At each corner of our power-line multirotor a rod sticks out over the propellers, so that a conductor touching it slides inward and never meets a blade. Please design that rod. Its root sits in a plastic socket 44 mm long with a 22.325 mm bore, sloping up 20 degrees outward. Two M3 bolts cross the socket horizontally, 11 mm either side of its middle. Measured level from that middle, the rotor's axis is 390 mm out, and the rod has to pass over it. Worst load is a quarter of the craft's weight, 113 N, pressing down at the tip. It works outdoors in dry weather. We need 20 a year.

The rod is a plain cantilever that should weigh little, so I take stock 6061 tube, 22.225 x 1.6 mm, which slides into the bore with 0.1 mm of play. It is sawn to length and drilled in a jig.

Along the slope the rotor's axis is 390 / cos 20° = 415 mm from the socket's middle. Add the 22 mm inside the socket's inner half, and 437 mm just gets there. I cut 470, which ends 33 mm beyond.

At the socket's mouth the lever is 426 x cos 20° = 400 mm. 113 N gives 45 N m over 499 mm³, or 91 MPa, about a third of yield. The two 3.4 mm holes are 11 and 33 mm from the end. They run horizontally, so under a vertical load they sit on the neutral line and cost almost no strength. The tube weighs about 130 g.

For the conductor to slide inward on a 20° slope, friction must stay below tan 20° = 0.36, and dry bare aluminium on an aluminium conductor has about 1. So the upper side gets a strip of self-adhesive UHMW polyethylene tape, 25 mm wide and 0.25 mm thick, along the 426 mm outside the socket; that brings friction down to about 0.2. The tape adds 3 g, and is renewed before it wears through.

CAD program (build123d, mm):

```python
"""Guide rod. It runs along x from its root end, 22 mm inward of the socket's middle; the bolts run along z, which lies level on the craft."""

from build123d import *

TUBE_WALL = 1.6
CLEAR = {2.5: 2.9, 3: 3.4, 4: 4.5, 5: 5.5, 6: 6.6}
ROD_D = 22.225
ROD_L = 470
ROD_SOCKET, ROD_BOLT = (44, 30), 11
DOWN = (Align.CENTER, Align.CENTER, Align.MAX)


def holes(points, d, depth=None, face=Location()):
    """Holes into a face; without a depth they go right through."""
    with Locations(*[face * Pos(*point) for point in points]):
        Cylinder(d / 2, depth or 400, align=DOWN if depth else Align.CENTER, mode=Mode.SUBTRACT)


d = ROD_D
wall = TUBE_WALL
length = ROD_L
cross_holes = [(ROD_SOCKET[0] / 2 + side * ROD_BOLT, CLEAR[3]) for side in (-1, 1)]

with BuildPart() as tube:
    with BuildSketch(Plane.YZ):
        Circle(d / 2)
        Circle(d / 2 - wall, mode=Mode.SUBTRACT)
    extrude(amount=length)
    for place, size in cross_holes:
        holes([(place, 0)], size)

# UHMW polyethylene tape, 25 wide, goes along the upper side (+y), from the socket's mouth at x = 44 to the tip
result = tube.part
```
